The hollow-shaft drive of a robot's neck joint is closed at the back by a cap, which supports the rotor's rear bearing and carries the brake. Distances run outward from the shoulder in the housing.

- Housing: 72 mm bore, 11 mm deep to the shoulder, which narrows to 60 mm. Four M3 threads on a 66 mm circle, the first at 45°.
- Bearing 25 × 37 × 7, from 0 to 7 mm, pressed on the shaft. Another bearing locates the rotor, so this one must never be loaded endways.
- Brake: 58 mm across, its foot at 9 mm, with three M3 screws on a 52 mm circle from 30°. It holds 0.8 N m.
- The brake's hub, 34 mm across, turns from 10 mm outward.
- The motor's lead leaves at 27 mm radius, at 90°, in a grommet of 8 mm, and passes the brake by an 8 mm notch in its rim.
- Up to 800 rpm, assembled at 20 °C and used at -5 °C.
- Black anodised.
- Eight a year.

Everything here is concentric, so the cap is turned, with its pilot and bearing seat cut in one holding. It is a 9 mm disc of 6061 that centres in the housing with 0.04 mm of play.

The bearing has to slide. Its seat is 37.02 mm. Cooling by 25 °C closes an aluminium seat on a steel ring by about 0.011 mm, so some play is left on the ice. That is only 0.009 mm, and anodising closes a bore by about the thickness of its layer, 0.01 mm or more, so the seat must be masked. The seat is 7.3 mm deep and ends at a lip with a 33 mm hole. The bearing thus stands 0.3 mm clear of the lip, and the cap's screws cannot press on the balls.

Four clearance holes for M3 lie on the 66 mm circle, where the screw heads just pass the brake's rim. Three M3 threads go right through for the brake, each holding about 0.8 / 0.026 / 3 = 10 N. An 8 mm hole takes the grommet and leaves 4.5 mm of wall to the bearing seat.

The model, in build123d:

```python
"""Drive cap. z points outward, and the housing's shoulder is at z = 63 (CAP_Z)."""

import math
from typing import NamedTuple
from build123d import *

X, Y, Z = Vector(1, 0, 0), Vector(0, 1, 0), Vector(0, 0, 1)
DOWNWARD = (Align.CENTER, Align.CENTER, Align.MAX)


def at(point, way=Z, across=None):
    """A place: z along way, x along across."""
    return Plane(origin=point, z_dir=way, x_dir=across or (Y if abs(way.X) > 0.9 else X)).location


def polar(r, degrees):
    return r * math.cos(math.radians(degrees)), r * math.sin(math.radians(degrees))


def circle_of(count, across, z, first=0):
    return [(*polar(across / 2, first + 360 * k / count), z) for k in range(count)]


class Row(NamedTuple):
    """Screws of one size. grip: what they clamp; way: the side they come from; seats: where their heads bear."""

    size: float
    length: int
    grip: float
    way: Vector
    seats: list
    head: str = "Cap"

    def moved(self, place):
        frame = Plane(place)
        return self._replace(way=frame.from_local_coords(self.way) - frame.origin, seats=[frame.from_local_coords(Vector(s)) for s in self.seats])

    def on(self, side):
        return self._replace(way=Vector(side * self.way.X, self.way.Y, self.way.Z), seats=[(side * x, y, z) for x, y, z in self.seats])


PITCH = {2.5: 0.45, 3: 0.5, 4: 0.7, 5: 0.8, 6: 1, 8: 1.25}  # ISO 261 coarse
CLEARANCE = {2.5: 2.9, 3: 3.4, 4: 4.5, 5: 5.5, 6: 6.6, 8: 9}  # ISO 273 medium
HEADS = {  # the standard, and for each size: across the head, its height, the key
    "Cap": ("ISO4762", {2.5: (4.5, 2.5, 2), 3: (5.5, 3, 2.5), 4: (7, 4, 3), 5: (8.5, 5, 4), 6: (10, 6, 5), 8: (13, 8, 6)}),
    "Button": ("ISO7380", {3: (5.7, 1.65, 2), 4: (7.6, 2.2, 2.5), 5: (9.5, 2.75, 3), 6: (10.5, 3.3, 4)}),
    "Sunk": ("ISO10642", {4: (8.96, 2.48, 2.5)}),
    "Set": ("ISO4026", {4: (4, 0, 2)}),
}
BEARINGS = {6900: (10, 22, 6), 6805: (25, 37, 7), 6004: (20, 42, 12), 6005: (25, 47, 12)}
LEAD_IN = 0.4
CAP_Z = 63
BRAKE_Z = 72
DRIVE_END = 88
FLOAT_PLAY, END_FLOAT = 0.02, 0.3  # the rear bearing slides in the cap and stands clear of its lip
CAP_D = 72
CAP_SCREWS = Row(3, 16, BRAKE_Z - CAP_Z, Z, circle_of(4, 66, BRAKE_Z, 45))
BRAKE_SCREWS = Row(3, 25, DRIVE_END - BRAKE_Z, Z, circle_of(3, 52, DRIVE_END, 30))
STATOR_LEAD = (0, 27)


def section(steps):
    """Half the section of a round piece, from (diameter, z) or (diameter, z, chamfer)."""
    points, out = [Vector(s[0] / 2, 0, s[1]) for s in steps], []
    for k, step in enumerate(steps):
        neighbours = points[k - 1], points[(k + 1) % len(points)]
        out += [points[k] + (n - points[k]).normalized() * step[2] for n in neighbours] if len(step) > 2 else [points[k]]
    return Face(Wire.make_polygon(out))


def bore(d, depth, seats, way=Z, start=0, mode=Mode.SUBTRACT):
    """Round holes that go in against way, from start below each seat."""
    with Locations([at(Vector(s) - way * start, way) for s in seats]):
        Cylinder(d / 2, depth, align=DOWNWARD, mode=mode)


def countersink(d, across, seats, way=Z):
    with Locations([at(s, way) for s in seats]):
        Cone(d / 2, across / 2, (across - d) / 2, align=DOWNWARD, mode=Mode.SUBTRACT)


def clear(*rows):
    for row in rows:
        bore(CLEARANCE[row.size], row.grip, row.seats, row.way)
        if row.head == "Sunk":
            countersink(CLEARANCE[row.size], HEADS["Sunk"][1][row.size][0] + 0.04, row.seats, row.way)


def tap(*rows, through=None):
    """Threads for these screws: through a plate that thick, or blind with the tap drill's room below."""
    for row in rows:
        depth = through or row.length - row.grip + 2
        bore(row.size, depth, row.seats, row.way, row.grip)
        if not through:
            bore(round(row.size - PITCH[row.size] + 0.01, 1), 3 * PITCH[row.size], row.seats, row.way, row.grip + depth)


seat_d, lip = BEARINGS[6805][1] + FLOAT_PLAY, CAP_Z + BEARINGS[6805][2] + END_FLOAT
with BuildPart() as cap:
    revolve(section([(seat_d, CAP_Z, LEAD_IN), (CAP_D - 0.04, CAP_Z, 0.5), (CAP_D - 0.04, BRAKE_Z, 0.3), (33, BRAKE_Z), (33, lip), (seat_d, lip)]))
    clear(CAP_SCREWS)
    tap(BRAKE_SCREWS, through=BRAKE_Z - CAP_Z)
    bore(8, BRAKE_Z - CAP_Z, [(*STATOR_LEAD, BRAKE_Z)])

result = cap.part
```
